The rear bearing and the angle sensor of a small servo motor both hang on this part. Sizes in mm run rearward from the housing's rear face; (x, z) are right and up, seen from the output end. Housing: 40 square, its upper left and lower right corners cut back in a vee from 12.3 off the centre lines, so that a 3 mm hex key reaches the motor's mounting screws at (−16.3, 16.3) and (16.3, −16.3); bore 36.1 with a 1 mm lead-in, M3 screws at ±(16.5, 14.5), 2 mm pin at (−14.2, −17.6) standing out 2.5. Ahead of −4.1 only a 23.7 bore is free, to −9.7. Bearing: 15×5 from −1.7, carrying 31 N radially and 61 N rearward; an 8.4 hub turns behind it, to 10.3. Sensor board: 28 across, front face at 12.5, M2 screws at (11, 2) and (−11.2, 0). Cover: rim at 4.3 on a gasket squeezed to 0.8, M2 screws at ±(10.6, 16.6); its 36 wide opening lies 2 inside the housing's outline, steps in round those screws along (18, 9.6), (13, 9.6), (6.7, 14.9), (6.7, 18) and the points opposite, and has a rib 1.4 high at x 4 to 6, bottom. IP67, 100 °C, 20,000 a year.

Bearing and sensor must share one axis with the housing, so spigot and bearing seat are turned in one clamping on an A380 die casting. The die gives the plate, the cored web and the sensor's ring in one shot, which pays at 20,000 a year.

The spigot is 36.07 mm, 0.03 under the bore. Its O-ring groove, 34.54 mm across, squeezes a 1 mm cord by 22 %, and lies ahead of the lead-in, in the plain bore. The bearing seat is 14.995 mm. A shoulder with a 12.4 mm bore takes the 61 N thrust and clears the hub; a circlip groove in front holds the bearing the other way.

A ring 30.6 mm across carries the board in a 28.3 mm recess, on two bosses that are not opposite, so the board fits one way only. A raised register, 0.19 mm inside the cover's opening at the rim and notched for its rib, does the same for the cover.

The model, in build123d:

```python
"""Rear bracket. Y runs rearward from the motor's mounting face, so the housing's rear face is at y = 47.7; Z is up."""

from math import radians, tan
from build123d import *

SIDE = 40
HALF = SIDE / 2
CORNER_R = 1
EDGE_BREAK = 0.3
LEAD_IN = 0.3
HOUSING_END = 47.7
BRACKET_END = 51.2
RELIEF_FLANK = 25
RELIEF_ROOT_R = 4
RELIEF_EDGE_R = 1.5
RELIEF_REAR = 12.3
REAR_BEARING = (6, 15, 5, 8.9)  # 696
REAR_BEARING_AT = 46
REAR_BEARING_END = REAR_BEARING_AT + REAR_BEARING[2]
REAR_SEAT_D = REAR_BEARING[1] - 0.005  # K6
CIRCLIP_GROOVE_D = 15.7
CIRCLIP_GROOVE_W = 1.1
REAR_BORE_D = 36.1
MOUTH_L = 1
CORE_DRAFT = 3
BRACKET_SCREWS = [(16.5, 14.5), (-16.5, -14.5)]
BRACKET_DRAFT = 1.5
DOWEL_AT = (-14.2, -17.6)
DOWEL_HOLE = 2.1  # the pin is m6, in a reamed seat in the housing
SPIGOT_D, SPIGOT_AT, SPIGOT_BORE = REAR_BORE_D - 0.03, 44, 31.6
ORING_GROOVE_D = 34.54
ORING_GROOVE_W = 1.3
ORING_GROOVE_END = HOUSING_END - MOUTH_L - 0.2  # wholly within the plain bore
REAR_BOSS_D, REAR_BOSS_AT, WEB_AT, WEB_END = 19.6, 41.8, 48.6, 52
SHOULDER_BORE = 12.4
REGISTER_END, REGISTER_PLAY = 53, 0.15  # centres and clocks the cover
RING_D, RING_BORE, RING_END = 30.6, 26.2, 61  # carries the encoder board
ENCODER_BOARD_AT = 60.2
ENCODER_RECESS_D = 28.3
BOARD_SCREWS = [(11, 2), (-11.2, 0)]  # not opposite, so the board fits one way only
BOARD_BOSS_D = 4.2
BOARD_DRILL_L = 5
COVER_WALL = 2
COVER_SCREWS = [(10.6, 16.6), (-10.6, -16.6)]
CAVITY_CORNER = [(HALF - COVER_WALL, 9.6), (13, 9.6), (6.7, 14.9), (6.7, HALF - COVER_WALL)]
COVER_KEY = (4, 6, 1.4)  # x from, x to, height: a rib in the cover and a notch in the register let it on one way only
UNDER_BASE = (Align.CENTER, Align.CENTER, Align.MAX)


def slope(angle):
    return tan(radians(angle))


def across(y):
    """The plane square to the shaft at y, seen from the shaft's end."""
    return Plane.XZ.offset(-y)


def from_rear(y):
    """A plane at y that faces backward; holes go forward from it."""
    return Plane(origin=(0, y, 0), x_dir=(1, 0, 0), z_dir=(0, 1, 0))


def outline(corners, plane=Plane.XY):
    """A closed outline through (x, y) or (x, y, corner radius)."""
    with BuildSketch() as sketch:
        Polygon(*[c[:2] for c in corners], align=None)
        for x, y, r in (c for c in corners if len(c) == 3 and c[2]):
            fillet(sketch.vertices().sort_by_distance((x, y, 0))[0], r)
    face = sketch.sketch.face()
    return plane * (face if face.normal_at().Z > 0 else -face)


def inset(corners, by):
    """The corners of a counter-clockwise outline, with every side moved inward."""
    moved = []
    for before, here, after in zip([corners[-1], *corners], corners, [*corners[1:], corners[0]]):
        a, b = ((Vector(q[:2]) - Vector(p[:2])).normalized().rotate(Axis.Z, 90) for p, q in ((before, here), (here, after)))
        point = Vector(here[:2]) + (a + b) * (by / (1 + a.dot(b)))
        moved.append((point.X, point.Y, *here[2:]))
    return moved


def opposite(corners):
    return [(-c[0], -c[1], *c[2:]) for c in corners]


def drafted(corners, y_from, y_to, angle):
    """The two sections of a prism along the shaft that narrows from y_from to y_to."""
    return [outline(corners, across(y_from)), outline(inset(corners, abs(y_to - y_from) * slope(angle)), across(y_to))]


def relief_corners(edge, edge_r):
    """The vee of the upper left relief."""
    root = HALF - (HALF - edge) / (1 + slope(RELIEF_FLANK))
    return [(-edge, HALF, edge_r), (-root, root, RELIEF_ROOT_R), (-HALF, edge, edge_r)]


def body_corners(edge=RELIEF_REAR, corner_r=CORNER_R, edge_r=RELIEF_EDGE_R):
    half = [(HALF, HALF, corner_r), *relief_corners(edge, edge_r)]
    return half + opposite(half)


def cavity_corners():
    half = [(*c, 1) for c in CAVITY_CORNER] + inset(body_corners(edge_r=1), COVER_WALL)[1:4]
    (x0, x1, height), wall = COVER_KEY, COVER_WALL - HALF
    key = [(x0, wall, 0.5), (x0, wall + height, 0.5), (x1, wall + height, 0.5), (x1, wall, 0.5)]
    return half + opposite(half[:4]) + key + opposite(half[4:])


def blind_hole(d, depth, drill):
    """Half the section of a tapped or plain hole below its mouth, with the drill's point."""
    return [(0, 0), (d / 2, 0), (d / 2, -depth), (drill / 2, -depth), (0, -depth - 0.3 * drill)]


def make_hole(d, depth, drill):
    with BuildPart() as hole:
        revolve(outline(blind_hole(d, depth, drill), Plane.XZ), Axis.Z)
    return hole.part


def spigot_profile():
    r, root, groove = SPIGOT_D / 2, ORING_GROOVE_D / 2, ORING_GROOVE_END - ORING_GROOVE_W
    return [(r - LEAD_IN, SPIGOT_AT), (r, SPIGOT_AT + LEAD_IN), (r, groove), (root, groove), (root, ORING_GROOVE_END), (r, ORING_GROOVE_END), (r, HOUSING_END)]


def bracket_well():
    """The cored ring between bearing boss and spigot."""
    return [(REAR_BOSS_D / 2, REAR_BOSS_AT), (REAR_BOSS_D / 2 + (WEB_AT - REAR_BOSS_AT) * slope(CORE_DRAFT), WEB_AT, 1),
            (SPIGOT_BORE / 2 - (WEB_AT - SPIGOT_AT) * slope(CORE_DRAFT), WEB_AT, 1), (SPIGOT_BORE / 2, SPIGOT_AT)]


def bracket_bore():
    r, groove = REAR_SEAT_D / 2, REAR_BEARING_AT - CIRCLIP_GROOVE_W
    return [(SHOULDER_BORE / 2, WEB_END), (SHOULDER_BORE / 2, REAR_BEARING_END), (r, REAR_BEARING_END), (r, REAR_BEARING_AT),
            (CIRCLIP_GROOVE_D / 2, REAR_BEARING_AT), (CIRCLIP_GROOVE_D / 2, groove), (r, groove), (r, REAR_BOSS_AT + LEAD_IN), (r + LEAD_IN, REAR_BOSS_AT)]


def make_ring_core(top):
    """The room inside the encoder ring, round two bosses for the board's screws."""
    lean = {y: (RING_END - y) * slope(CORE_DRAFT) for y in (top, WEB_END)}
    with BuildPart() as core:
        revolve(outline([(0, top), *[(RING_BORE / 2 - lean[y], y) for y in lean], (0, WEB_END)]), Axis.Y)
        for x, z in BOARD_SCREWS:
            for y in lean:
                with BuildSketch(across(y)):
                    SlotCenterPoint((1.25 * x, 1.25 * z), (x, z), BOARD_BOSS_D + 2 * lean[y])
            loft(mode=Mode.SUBTRACT)
        fillet([e for e in core.edges() if abs(e.center().Z) > 0.2 and abs(e.center().X) > BOARD_SCREWS[0][0] + 0.5 and WEB_END + 1 < e.center().Y < top - 1], 1)
        fillet(core.faces().sort_by(Axis.Y)[0].edges(), 0.6)
    return core.part


def make_bracket_back(front=HOUSING_END, top=RING_END):
    """Plate, register and encoder ring as they are cast."""
    ring = [(RING_D / 2, REGISTER_END, 0.5), (RING_D / 2 - (top - REGISTER_END) * slope(BRACKET_DRAFT), top)]
    with BuildPart() as register:
        loft(drafted(inset(cavity_corners(), REGISTER_PLAY), BRACKET_END, REGISTER_END + 0.5, CORE_DRAFT))
        revolve(outline([(0, WEB_END), (RING_D / 2, WEB_END), (RING_D / 2, top), (0, top)]), Axis.Y)
        revolve(outline([(SIDE, REGISTER_END), *ring, (SIDE, top)]), Axis.Y, mode=Mode.SUBTRACT)
    with BuildPart() as back:
        loft(drafted(inset(body_corners(), (front - HOUSING_END) * slope(BRACKET_DRAFT)), front, BRACKET_END, BRACKET_DRAFT))
        fillet(back.faces().sort_by(Axis.Y)[-1].edges(), EDGE_BREAK)
        add(register.part)
        add(make_ring_core(top), mode=Mode.SUBTRACT)
    return back.part


with BuildPart() as bracket:
    add(make_bracket_back())
    revolve(outline([(0, SPIGOT_AT), *spigot_profile(), (0, HOUSING_END)]), Axis.Y)
    revolve(outline([(0, REAR_BOSS_AT), (SPIGOT_BORE / 2, REAR_BOSS_AT), (SPIGOT_BORE / 2, SPIGOT_AT), (0, SPIGOT_AT)]), Axis.Y)
    revolve(outline([*bracket_well(), (SPIGOT_BORE / 2, REAR_BOSS_AT)]), Axis.Y, mode=Mode.SUBTRACT)
    revolve(outline([(0, REAR_BOSS_AT), (0, WEB_END), *bracket_bore()]), Axis.Y, mode=Mode.SUBTRACT)
    recess = ENCODER_RECESS_D / 2
    revolve(outline([(0, ENCODER_BOARD_AT), (recess, ENCODER_BOARD_AT), (recess, RING_END - LEAD_IN), (recess + LEAD_IN, RING_END), (0, RING_END)]), Axis.Y, mode=Mode.SUBTRACT)
    with Locations(across(HOUSING_END)):
        with Locations(*BRACKET_SCREWS):
            Cylinder(3.4 / 2, BRACKET_END - HOUSING_END, align=UNDER_BASE, mode=Mode.SUBTRACT)
        with Locations(*COVER_SCREWS):
            Cylinder(1, BRACKET_END - HOUSING_END, align=UNDER_BASE, mode=Mode.SUBTRACT)
        with Locations(DOWEL_AT):
            Cylinder(DOWEL_HOLE / 2, BRACKET_END - HOUSING_END, align=UNDER_BASE, mode=Mode.SUBTRACT)
    with Locations(*[from_rear(ENCODER_BOARD_AT).shift_origin((x, ENCODER_BOARD_AT, z)) for x, z in BOARD_SCREWS]):
        add(make_hole(2, BOARD_DRILL_L, 1.6), mode=Mode.SUBTRACT)

result = bracket.part
```
